- Holds the battery down in the base of a serving robot, and stops it shifting in any direction.
- Datum: top of the steel bottom plate, under the battery's centre.
- Battery: 164 mm across the robot, 150 along it, 5.5 kg. It stands on foam, its top 122 up. A 2 mm layer of squeezed foam goes on top.
- Plate: four M5 threads, 11 mm either side of the centre line and 91 mm ahead and behind.
- Room: the rear fixing lies in a slot 44 mm wide in the foot of another bracket, whose wall rises 100 behind the centre. A sheet with circuit boards lies 129 up.
- Load: the robot may be laid over for repair. Take twice the battery's weight, 108 N, any way.
- The battery must lift straight out once this part is off.
- 2,000 a year.

One cross-shaped blank does the whole job. Two arms fold down ahead of and behind the battery and end in feet; the other two fold into short cheeks at its sides. All four stand 0.5 mm off the case, and the cheeks reach about 24 mm down it. Four screws free everything.

It is cut from 3 mm DC01, bent and zinc plated. The main band is 40 mm wide, to pass the 44 mm slot. Upside down, each end carries 54 N. Where the band narrows beside the cheeks, 54 N × 47 mm over a section modulus of 60 mm³ gives 42 MPa, even with all the load gathered at the middle.

The underside lies 124 mm up, which leaves the foam its 2 mm. The top, at 127, stays 2 mm below the circuit boards' sheet.

The part in build123d (millimetres):

```python
"""Battery strap. The top of the bottom plate, the brief's datum, lies at z = 30; x runs across the robot, y along it."""

import math
from build123d import *

SIDES = (1, -1)  # left, right
CLEAR = {3: 3.4, 4: 4.5, 5: 5.5, 6: 6.6, 8: 9, 10: 11}  # clearance holes, ISO 273 medium
SEAM = 0.5
WALL = 3
SKIRT_Z = 19
PLATE_Z, PLATE_T = SKIRT_Z + WALL, 8
FLOOR_Z = PLATE_Z + PLATE_T
BATTERY = (164, 150, 120)
PAD_T = 2
STRAP_T, STRAP_W, STRAP_FOOT, STRAP_SCREWS, STRAP_CHEEK = 3, 40, 20, (22, 182), (60, 28)  # its cheeks stop the pack sideways: width, depth


def four(x, y, middle=(0, 0)):
    return [(middle[0] + i * x, middle[1] + k * y) for i in SIDES for k in SIDES]


def grid(pitch, middle=(0, 0)):
    return four(pitch[0] / 2, pitch[1] / 2, middle)


def outline(corners, inset=0, z=0):
    """A face through corners (x, y, radius), set in by inset."""
    points, n = [Vector(x, y, z) for x, y, _ in corners], len(corners)
    hand = math.copysign(1, sum(points[k - 1].cross(points[k]).Z for k in range(n)))
    ends = []
    for k, p in enumerate(points):
        a, b = (p - points[k - 1]).normalized(), (points[(k + 1) % n] - p).normalized()
        p += Vector(-a.Y - b.Y, a.X + b.X) * (hand * inset / (1 + a.dot(b)))
        turn = math.atan2(a.cross(b).Z, a.dot(b)) * hand
        r = corners[k][2] and max(corners[k][2] - math.copysign(1, turn) * inset, 0.5)
        reach = r * math.tan(abs(turn) / 2)
        ends.append((p - a * reach, r and p + (b - a).normalized() * r * (1 / math.cos(turn / 2) - 1), p + b * reach))
    edges = []
    for k, (start, middle, end) in enumerate(ends):
        if (start - ends[k - 1][2]).length > 1e-6:
            edges.append(Edge.make_line(ends[k - 1][2], start))
        if corners[k][2]:
            edges.append(Edge.make_three_point_arc(start, middle, end))
    face = Face(Wire(edges))
    return face if face.normal_at().Z > 0 else -face


def strip(line, t, r):
    """The section of a bent sheet about its middle line, with inside radius r."""
    points, sides = [Vector(p) for p in line], ([], [])
    for k, p in enumerate(points):
        a = (p - points[k - 1] if k else points[1] - p).normalized()
        b = (points[k + 1] - p).normalized() if k + 1 < len(points) else a
        for side, hand in zip(sides, SIDES):
            q = p + Vector(-a.Y - b.Y, a.X + b.X) * (hand * t / 2 / (1 + a.dot(b)))
            side.append((q.X, q.Y, 0 if k in (0, len(points) - 1) else r if a.cross(b).Z * hand > 0 else r + t))
    return outline(sides[0] + sides[1][::-1])


def bores(places, d, z0=-500, z1=500):
    return [Solid.make_cylinder(d / 2, abs(z1 - z0), Plane(origin=(x, y, min(z0, z1)))) for x, y in places]


def hat(half_span, half_foot, z0, z1, t):
    """The section of a hat: outside half span, half length over the feet, underside of the feet and top of the crown."""
    half = [(half_span - t / 2, z1 - t / 2), (half_span - t / 2, z0 + t / 2), (half_foot, z0 + t / 2)]
    return strip([(-u, v) for u, v in half[::-1]] + half, t, t)


BATTERY_Z = FLOOR_Z + PAD_T
STRAP_Z = BATTERY_Z + BATTERY[2] + PAD_T

span, cheek, crown = BATTERY[1] / 2 + SEAM + STRAP_T, BATTERY[0] / 2 + SEAM + STRAP_T / 2, STRAP_Z + STRAP_T / 2
with BuildPart() as strap:
    with BuildSketch(Plane.YZ):
        add(hat(span, span + STRAP_FOOT, FLOOR_Z, STRAP_Z + STRAP_T, STRAP_T))
    extrude(amount=STRAP_W / 2, both=True)
    with BuildSketch(Plane.XZ):
        add(strip([(-cheek, crown - STRAP_CHEEK[1]), (-cheek, crown), (cheek, crown), (cheek, crown - STRAP_CHEEK[1])], STRAP_T, STRAP_T))
    extrude(amount=STRAP_CHEEK[0] / 2, both=True)
    add(bores(grid(STRAP_SCREWS), CLEAR[5]), mode=Mode.SUBTRACT)

result = strap.part
```
